Both flanks of a robot's forearm are open castings that need closing, one over a small belt drive, the other over 200 V wiring. Use one shape for both.

Datum: the rim face, with x along the forearm from the elbow, y across, mm. The rim's outline is square-ended at x 77, 96 wide with R12 corners. It bulges with R44 about (184, ±4), narrows through R160 hollows, and ends with R38 about (290, 0). M3 threads lie at (124, ±43) and (256, ±30).

Under it, a motor pulley at x 200 stands 12.5 above the rim and the joint's pulley at x 290 stands 13. A tension block near x 150 stands 7. A stuck-on notice, 110 by 70, goes on one cover at x 86 to 196 and needs a flat ground.

The forearm swings fast, close to glass and table, so keep it slim. 1600 a year.

Slimness decides the roof. It is 17 mm high only where the two pulleys are, from x 200 to 307, which leaves at least 1.5 mm over them inside. Toward the elbow nothing tall lies underneath, so the roof falls by 2.5° to 11.6 mm at the rear edge. That slope is one plane and gives the notice its flat ground. Toward the tip it falls again.

The outline is symmetrical in y, so one mould makes both flanks. The covers are injection moulded in ABS V0, which suits the mains-level wiring beneath, with a 2.5 mm wall, 3° of draft and an R7 edge.

The four screws sit in notches that open outward, on 4 mm floors, with Ø3.4 holes. Heads therefore don't stand out from the arm as it swings. The gate lies on the rim.

CAD program (CadQuery, mm):

```python
"""Forearm cover."""

import cadquery as cq
from math import acos, atan2, cos, degrees, dist, radians, sin, tan


def polar(radius, angle, centre=(0, 0)):
    return centre[0] + radius * cos(radians(angle)), centre[1] + radius * sin(radians(angle))


def both_sides(*spots):
    return [(x, side * y) for x, y in spots for side in (1, -1)]


def waist(a, b, radius):
    """The hollow arc that joins the lobes a and b on the right of the way from a to b."""
    span, to_a, to_b = dist(a[:2], b[:2]), a[2] + radius, b[2] + radius
    angle = atan2(b[1] - a[1], b[0] - a[0]) - acos((span**2 + to_a**2 - to_b**2) / (2 * span * to_a))
    return (*polar(to_a, degrees(angle), a), -radius)


FOREARM_LENGTH = 290
DRAFT = 1.5
SLOPE = tan(radians(DRAFT))
COVER_WALL = 2.5
COVER_DRAFT = 3
NOTCH_RADIUS = 3.8
NOTCH_FLOOR = 4
CLEARANCE = {3: 3.4}
BELT_SPAN = {"J5": 90}
HOLLOW = {"J4": (80, 7, 64, 32, 50, 25, 19, 21.5)}
J4_SEAT = 44
FOREARM_REAR = J4_SEAT + HOLLOW["J4"][3]
FOREARM_COVER_HEIGHT = 17
FOREARM_HALF_HEIGHT, FOREARM_TIP = 48, 38
FOREARM_BELLY = [(184, side * (FOREARM_HALF_HEIGHT - 44), 44) for side in (-1, 1)]
FOREARM_SIDE = [
    (FOREARM_REAR + 13, 12 - FOREARM_HALF_HEIGHT, 12),
    FOREARM_BELLY[0],
    waist(FOREARM_BELLY[0], (FOREARM_LENGTH, 0, FOREARM_TIP), 160),
    (FOREARM_LENGTH, 0, FOREARM_TIP),
    waist((FOREARM_LENGTH, 0, FOREARM_TIP), FOREARM_BELLY[1], 160),
    FOREARM_BELLY[1],
    (FOREARM_REAR + 13, FOREARM_HALF_HEIGHT - 12, 12),
]
FOREARM_COVER_HOLES = both_sides((124, FOREARM_HALF_HEIGHT - 5), (256, 30))
J5_MOTOR = FOREARM_LENGTH - BELT_SPAN["J5"]
FOREARM_RAKE = 2.5  # degrees by which the covers' roofs fall behind the J5 motor
FOREARM_ROOF = [
    (60, FOREARM_COVER_HEIGHT - (J5_MOTOR - 60) * tan(radians(FOREARM_RAKE))),
    (J5_MOTOR, FOREARM_COVER_HEIGHT),
    (FOREARM_LENGTH + 17, FOREARM_COVER_HEIGHT),
    (FOREARM_LENGTH + 50, FOREARM_COVER_HEIGHT - 4),
]
FOREARM_EDGE = 7


def arcs_of(outline, inset=0):
    """Each arc of an outline as (centre, radius, first angle, last angle)."""
    arcs = [(x, y, r - inset) for x, y, r in outline]
    normals = [
        degrees(atan2(b[1] - a[1], b[0] - a[0]) - acos(round((a[2] - b[2]) / dist(a[:2], b[:2]), 12)))
        for a, b in zip(arcs, arcs[1:] + arcs[:1])
    ]
    return [
        ((x, y), r, first, first + (last - first) % 360 - 360 * (r < 0))
        for (x, y, r), first, last in zip(arcs, normals[-1:] + normals, normals)
    ]


def profile(outline, height, inset=0):
    ends = [
        [cq.Vector(*polar(r, angle, centre), height) for angle in (first, (first + last) / 2, last)]
        for centre, r, first, last in arcs_of(outline, inset)
    ]
    edges = []
    for arc, following in zip(ends, ends[1:] + ends[:1]):
        edges.append(cq.Edge.makeThreePointArc(*arc))
        if (following[0] - arc[2]).Length > 1e-3:
            edges.append(cq.Edge.makeLine(arc[2], following[0]))
    return cq.Wire.assembleEdges(edges)


def tapered(outline, rows):
    """A loft of one outline through rows (height, inset)."""
    return cq.Solid.makeLoft([profile(outline, height, inset) for height, inset in rows], True)


def cover_body(wall=0):
    """The cover as a solid lump, or with a wall the room inside it."""
    top, lean = max(height for _, height in FOREARM_ROOF) + 1, tan(radians(COVER_DRAFT))
    side = (
        cq.Workplane("XZ", origin=(0, 100, 0))
        .polyline(
            [(FOREARM_ROOF[0][0], -1), (FOREARM_ROOF[-1][0], -1)]
            + [(along, height - wall) for along, height in FOREARM_ROOF[::-1]]
        )
        .close()
        .extrude(200)
        .edges("|Y and >Z")
        .fillet(40)
    )
    body = (
        cq.Workplane(obj=tapered(FOREARM_SIDE, [(0, wall), (top, wall + lean * top)]))
        .intersect(side)
        .faces()
        .filter(lambda face: face.normalAt().z > 0.7)
        .edges("(not |Y) or <X")  # the rim of the roof
        .fillet(FOREARM_EDGE - wall)
    )
    for spot in FOREARM_COVER_HOLES:
        way = 90 if spot[1] > 0 else -90
        radius = NOTCH_RADIUS + 0.8 * wall
        notch = [(*spot, radius), (*polar(14, way, spot), radius + 1)]
        body = body.cut(tapered(notch, [(-1 if wall else NOTCH_FLOOR, 0), (top, -SLOPE * top)]))
        if not wall:
            body = body.cut(
                cq.Solid.makeCone(CLEARANCE[3] / 2, (CLEARANCE[3] + 0.2) / 2, NOTCH_FLOOR, cq.Vector(*spot, 0))
            )
    return body


result = cover_body().cut(cover_body(COVER_WALL))
```
